A robot's hull is kept under gas pressure, up to 5 kPa, on a wet and salty deck. We need the cover for the opening in its roof, which also carries all fittings that pass through there.

The opening is 80 × 298 mm with 8 mm corners, in a 4 mm aluminium roof. The level part of the roof is 117 mm wide between its bends, and 370 mm of its length is free.

Eight fittings screw in from above. Each has an M16 × 1.5 stud 8 mm long and a 19 mm hexagon. From the opening's centre (x across, y along) they sit at (-22, 20), (-22, 62), (18, 40), (20, -110), (20, -70), (20, -30), (-18, 120) and (20, 120).

Fitters take the cover off for service. Yearly number: 20.

Pressure hardly loads this cover: 5 kPa on about 105 × 323 mm is 170 N. Sealing and the threads decide its shape.

It is a flat 6061-T6 plate, 112 × 330 mm, laser-cut with 10 mm corners. At 6 mm thick it gives each M16 × 1.5 stud four turns, and still has 3.7 mm left under the seal groove. The groove is milled underneath, 4 mm wide and 2.3 deep, for a 3 mm cord. That squeezes the cord by 23% when the plate lies metal to metal on the roof.

Twenty-two M4 screws, 39 mm apart along the sides, hold the thin roof sheet flat against the cord. The groove runs outside them, so each screw needs its own sealing ring under the head. The top edges are broken by 0.3 mm, as hands meet them; the model leaves this out.

The model, in FreeCAD:

```python
"""Deck hatch."""

import FreeCAD as App
import Part
from FreeCAD import Vector

CLEAR = {3: 3.4, 4: 4.5, 5: 5.5, 6: 6.6, 8: 9}
GROOVE = {1.5: (2, 1.15), 3: (4, 2.3)}  # width and depth by O-ring cord: 23% squeeze, 77% fill
GLAND = 16
HATCH_W = 112
HATCH_L = 330
HATCH_T = 6


def border(width, length, across, along):
    """A row of screws on each side of a rectangle, with none in the corners."""
    return ([(width * ((k + 0.5) / across - 0.5), y * length / 2) for y in (-1, 1) for k in range(across)]
            + [(x * width / 2, length * ((k + 0.5) / along - 0.5)) for x in (-1, 1) for k in range(along)])


def drill(points, d, depth):
    return [Part.makeCylinder(d / 2, depth + 1, Vector(x, y, -0.5)) for x, y in points]


def slab(width, length, radius, z0, z1):
    """A rectangle with round corners, from z0 to z1."""
    box = Part.makeBox(width, length, z1 - z0, Vector(-width / 2, -length / 2, z0))
    corners = [e for e in box.Edges if e.BoundBox.ZLength > (z1 - z0) / 2]
    return box.makeFillet(radius, corners)


def seal_groove(width, length, radius, cord):
    """An O-ring's groove in a face, about its middle line."""
    wide, deep = GROOVE[cord]
    outer = slab(width + wide, length + wide, radius + wide / 2, 0, deep)
    inner = slab(width - wide, length - wide, radius - wide / 2, 0, deep)
    return outer.cut(inner)


HATCH_SCREWS = border(HATCH_W - 18, HATCH_L - 18, 3, 8)
HATCH_GLANDS = [(-22, 20), (-22, 62), (18, 40)]
WHIP_AT, FILL_AT, PRESSURE_AT, PURGE_SWITCH_AT = (-18, 120), (20, 120), [(20, -110), (20, -70)], (20, -30)
FACE_SEALS = {  # width, length and corner radius of the middle line, and the cord
    "Hatch": (HATCH_W - 7, HATCH_L - 7, 10, 3),
}

hatch = slab(HATCH_W, HATCH_L, 10, 0, HATCH_T)
hatch = hatch.cut(drill(HATCH_SCREWS, CLEAR[4], HATCH_T))
hatch = hatch.cut(drill(HATCH_GLANDS + PRESSURE_AT + [WHIP_AT, FILL_AT, PURGE_SWITCH_AT], GLAND, HATCH_T))
hatch = hatch.cut(seal_groove(*FACE_SEALS["Hatch"]))

result = hatch
Part.show(result)
```
